- Job: the front foot of a 0.6 kg two-wheeled robot. It holds a glide pad at the right height under a circuit board.
- Datum: the foot's vertical axis and the floor.
- Above: the board's flat underside, 14 mm above the floor. The board is 1.6 mm thick and has a 2.7 mm hole on the axis.
- Over that board: a scanner board, 20 mm above its top, with a servo that hangs down to 5.6 mm above it. They cover the hole. Two M3 socket screws hold the scanner board.
- Below: a self-adhesive pad, 30 mm across and 3 mm thick, that slides on the floor.
- Solder tails stick out 1 mm under the board; the nearest is 10 mm from the axis.
- A sensor's flat face stands 15 mm ahead of the axis.
- Load: 2.3 N in normal driving, 38 N when somebody leans on the robot.
- Dry indoor floors. It comes off with a screwdriver.
- 1,500 a year.

Pad and board leave 14 − 3 = 11 mm for this piece. It carries little but compression, so beech is strong enough, weighs about 4 g and takes a wood screw directly, with no insert. It is turned from dowel in one clamping and painted.

The disc is 29 mm across. That backs nearly all of the 30 mm pad and stays 0.5 mm clear of the sensor ahead. Only a boss 16 mm across touches the board. It stands 2 mm above the disc, so the solder tails keep 1 mm of air, and its 8 mm radius ends before the nearest tail at 10 mm.

A 1.8 mm pilot hole on the axis guides a 2.5 × 10 mm screw from above. After the board, 8.4 mm of it is left in the wood. A screwdriver alone doesn't reach it in the finished robot: the scanner board has to come off first, and its two screws take a 2 mm hex key. That misses the brief. Those two must become slotted M3 screws of the same length, so that one screwdriver does the whole job. The disc's upper edge has a 0.5 mm chamfer.

The model, in build123d:

```python
"""Skid. z = 0 is its underside, which lies on the pad, 3 mm above the floor."""

from build123d import *

UP = (Align.CENTER, Align.CENTER, Align.MIN)
MAIN_Z = 14
SKID_D = 29
SKID_EDGE = 0.5
PAD_T = 3
SKID_H = MAIN_Z - PAD_T
SKID_BOSS_D, SKID_BOSS_H = 16, 2  # keeps the disc off the solder joints
SKID_PILOT = 1.8

with BuildPart() as skid:
    Cylinder(SKID_D / 2, SKID_H - SKID_BOSS_H, align=UP)
    chamfer(skid.edges().group_by(Axis.Z)[-1], SKID_EDGE)
    Cylinder(SKID_BOSS_D / 2, SKID_H, align=UP)
    Hole(SKID_PILOT / 2)

result = skid.part
```
